Cover the front of a mower, over the engine, between two side plates 594 mm apart inside. Take x forward from the point where their top edge starts to curve, and z up from that edge.

The edge is level behind x 0, then falls on a 600 mm radius through 33°, runs on straight, and turns down at x 342 to z −302. The cover follows it. It rests on lugs 2 mm below the edge and gets threaded tabs welded along its sides. At full lift the engine reaches z −38. Behind x −190 the bay stays open for starter handle and fuel cap, which are used with the engine raised.

Two lamps sit on the upright front at z −188, 192 mm each side of centre: M4 screws 100 mm apart, and a 9 mm lead sleeve between. A lead clip needs an M4 hole on the centre line, 30° along the curve. Provide at least 90 cm² for hot air. Rain and branches; 1,500 a year.

The outline curves in one direction only, so sheet can follow it without a press tool. I cut 2 mm DC01 by laser with all its openings, roll the 600 mm arch, and fold the nose and rear edge on the brake.

The hood is 593.2 mm wide. That leaves 0.4 mm at each side plate for paint on both. It starts at x −140, 50 mm in front of the space kept for starter handle and fuel cap, with a 10 mm lip turned down to stiffen the free edge. The nose ends at z −280.

Hot air leaves through four rows on the arch, each with a chevron between two slanted slots. Eight slots of 31 × 23 mm give 57 cm², and the chevrons bring the total to about 107 cm². Spread out like this, they leave broad bands of sheet between them.

Each lamp gets a 10 mm hole for its lead sleeve and two 4.5 mm screw holes. Powder coat finishes the sheet.

CAD program (CadQuery, mm):

```python
"""Hood. The brief's x 0, z 0 lies at x 110, z 560 here (ARCH_X, TOP)."""

import math
import cadquery as cq

SIDES = (-1, 1)
CLEAR = {3: 3.4, 4: 4.5, 6: 6.6, 8: 9, 10: 10.5, 12: 13.5}  # clearance holes by thread


def polar(centre, radius, angle):
    return (centre[0] + radius * math.cos(math.radians(angle)), centre[1] + radius * math.sin(math.radians(angle)))


HALF = 300  # centre to the outside of a side plate
SIDE_T = 3
INSIDE = HALF - SIDE_T
SKIN_T = 2  # the hood's sheet
SKIN_HALF = INSIDE - 0.4  # over skins and tabs, with room for both coats
TOP = 560
NOSE_X = 452
NOSE_FOOT = 280
HOOD_BACK, HOOD_LIP, ARCH_X, ARCH_R, ARCH_ANGLE = -30, 10, 110, 600, 33
ARCH_CENTRE = (ARCH_X, TOP - ARCH_R)
ARCH_END = polar(ARCH_CENTRE, ARCH_R, 90 - ARCH_ANGLE)
NOSE_TOP = ARCH_END[1] - (NOSE_X - ARCH_END[0]) * math.tan(math.radians(ARCH_ANGLE))
VENT_START, VENT_PITCH, VENT_L, VENT_SWEEP = 55, 50, 31, 20  # along the arch
VENT_Y, CHEVRON_HALF, CHEVRON_L = (98, 121), 31, 18
LAMP_Y = 192
LAMP_Z = 372
LAMP_SCREWS = 100
CLIP_ANGLE = 60  # the lamp lead's clip, on the arch


def on_arch(angle):
    """A place on the hood's arch: z points outward, x forward."""
    x, z = polar(ARCH_CENTRE, ARCH_R, angle)
    return cq.Location((x, 0, z), (0, 90 - angle, 0))


def vent_cutter(k):
    """Row k of the hood's vents about its middle, x forward: a slanted slot each side of a chevron."""
    start = -(VENT_L + VENT_SWEEP) / 2
    length = VENT_L if k == 3 else CHEVRON_L
    vents = cq.Workplane("XY")
    for side in SIDES:
        inner, outer = (side * y for y in VENT_Y)
        vents = vents.polyline([(start, inner), (start + VENT_L, inner), (-start, outer), (start + VENT_SWEEP, outer)]).close()
    half, sweep_back = (CHEVRON_HALF - 4, VENT_SWEEP) if k == 3 else (CHEVRON_HALF, VENT_SWEEP + 4)
    tip = start - 6 * (k == 3)
    vents = vents.polyline([
        (tip, 0), (tip + sweep_back, -half), (tip + sweep_back + length, -half),
        (tip + length, 0), (tip + sweep_back + length, half), (tip + sweep_back, half),
    ]).close()
    return vents.extrude(-3 * SKIN_T).edges("|Z").fillet(0.8)


# the bends' centres, shared by the sheet's two sides
bend = 2 * SKIN_T
back_centre = (HOOD_BACK + bend, TOP - bend)
nose_angle = 90 - ARCH_ANGLE
nose_centre = (NOSE_X - bend, NOSE_TOP - bend * math.tan(math.radians(nose_angle / 2)))
inner_bend = bend - SKIN_T
inner_arch = ARCH_R - SKIN_T

hood = (
    cq.Workplane("XZ")
    .moveTo(HOOD_BACK, TOP - HOOD_LIP)
    .lineTo(HOOD_BACK, back_centre[1])
    .threePointArc(polar(back_centre, bend, 135), (back_centre[0], TOP))
    .lineTo(ARCH_X, TOP)
    .threePointArc(polar(ARCH_CENTRE, ARCH_R, 90 - ARCH_ANGLE / 2), ARCH_END)
    .lineTo(*polar(nose_centre, bend, nose_angle))
    .threePointArc(polar(nose_centre, bend, nose_angle / 2), (NOSE_X, nose_centre[1]))
    .lineTo(NOSE_X, NOSE_FOOT)
    .lineTo(NOSE_X - SKIN_T, NOSE_FOOT)
    .lineTo(NOSE_X - SKIN_T, nose_centre[1])
    .threePointArc(polar(nose_centre, inner_bend, nose_angle / 2), polar(nose_centre, inner_bend, nose_angle))
    .lineTo(*polar(ARCH_CENTRE, inner_arch, 90 - ARCH_ANGLE))
    .threePointArc(polar(ARCH_CENTRE, inner_arch, 90 - ARCH_ANGLE / 2), (ARCH_X, TOP - SKIN_T))
    .lineTo(back_centre[0], TOP - SKIN_T)
    .threePointArc(polar(back_centre, inner_bend, 135), (HOOD_BACK + SKIN_T, back_centre[1]))
    .lineTo(HOOD_BACK + SKIN_T, TOP - HOOD_LIP)
    .close()
    .extrude(SKIN_HALF, both=True)
)

for k in range(4):
    along = VENT_START + (VENT_L + VENT_SWEEP) / 2 + k * VENT_PITCH
    place = on_arch(90 - math.degrees(along / ARCH_R))
    hood = hood.cut(cq.Workplane(obj=vent_cutter(k).val().moved(place)))

clip_hole = cq.Workplane("XY").cylinder(3 * SKIN_T, CLEAR[4] / 2)
hood = hood.cut(cq.Workplane(obj=clip_hole.val().moved(on_arch(CLIP_ANGLE))))

lamp_holes = (
    cq.Workplane("YZ", origin=(NOSE_X, 0, 0))
    .pushPoints([(side * LAMP_Y, LAMP_Z) for side in SIDES])
    .circle(5)
    .pushPoints([(side * LAMP_Y + end * LAMP_SCREWS / 2, LAMP_Z) for side in SIDES for end in SIDES])
    .circle(CLEAR[4] / 2)
    .extrude(-2 * SKIN_T)
)
hood = hood.cut(lamp_holes)

result = hood
```
